- An insulating wall between the breaker space and the feeder terminals of a 480 V panelboard. Three live bars pass through it.
- Datum: x from the centre line, h forward from the mounting pan, in mm.
- Bars: 55 wide about x 0 and 6 thick, with rear faces at h 29, 62 and 95. The front one wears a sleeve 1 thick. The wall must not touch them.
- It is fitted after the bars are clamped at both ends, and can only come in from the left.
- Support: a steel upright from x −201 to −119, up to h 120, with 6.5 mm holes at x −193.5, h 14 and 95. Its bend at the pan ends at h 5.
- A second sheet comes from the right, covers everything beyond x 35, and needs at least 20 of overlap to lie on.
- It carries only its own weight, indoors, near warm conductors.
- Quantity: 2,000 a year.

The bars can't be threaded through closed holes once they are clamped, so the sheet has three slots open at its right edge and slides over them like a comb.

Each slot is 12 mm high and leaves 3 mm above and below a bare bar, or 2 mm at the sleeved one. It runs to x −31, which is 3.5 mm past the bars' left edges. The sheet therefore doesn't touch live metal.

The teeth run on to x 57. That gives the second sheet 57 − 35 = 22 mm to lie on, and it shuts the open slots to within 7.5 mm of the bars.

The lower edge is at h 5, just clear of the support's bend; the upper one is level with its top at 120. Two 6.5 mm holes take push rivets.

Glass-polyester laminate GPO-3 insulates, resists tracking and stays stiff when warm, so 1.5 mm is enough for a sheet that carries nothing. Routing cuts the outline without a die.

The model, in FreeCAD:

```python
"""Left lug barrier. It is slid over the bars from the left; y is the height above the pan."""

import FreeCAD as App
import Part
from FreeCAD import Vector

PLATE = 2.5  # pan and what stands on it
BAR_T = 6
BAR_PITCH = 33
BAR_H = [29 + BAR_PITCH * k for k in range(3)]
BRACKET_X = 160
BRACKET_H = 120
PUSH_X = 33.5
PUSH_H = (14, 95)
PUSH_HOLE = 6.5
BARRIER_W = 203
BARRIER_T = 1.5
BARRIER_FOOT = 2 * PLATE
BARRIER_SLOT = (62, 12)
LAP_TO = 57


def holes(places, d, reach=300):
    """Round holes square to the XY plane, which reach so far to either side of it."""
    return [Part.makeCylinder(d / 2, 2 * reach, Vector(x, y, -reach)) for x, y in places]


def slot(y):
    """Slot at height y, round at its left end and open at the right edge of the barrier."""
    long, wide = BARRIER_SLOT
    r = wide / 2
    left = -long / 2
    right = LAP_TO + wide
    z = -2 * BARRIER_T
    top = Vector(left + r, y + r, z)
    bottom = Vector(left + r, y - r, z)
    end = Part.Arc(top, Vector(left, y, z), bottom).toShape()
    sides = Part.makePolygon([bottom, Vector(right, y - r, z), Vector(right, y + r, z), top])
    return Part.Face(Part.Wire([end] + sides.Edges)).extrude(Vector(0, 0, 3 * BARRIER_T))


barrier = Part.makeBox(
    BARRIER_W + LAP_TO,
    BRACKET_H - BARRIER_FOOT,
    BARRIER_T,
    Vector(-BARRIER_W, BARRIER_FOOT, -BARRIER_T),
)
barrier = barrier.cut([slot(h + BAR_T / 2) for h in BAR_H])
barrier = barrier.cut(holes([(-BRACKET_X - PUSH_X, h) for h in PUSH_H], PUSH_HOLE))

result = barrier
Part.show(result)
```
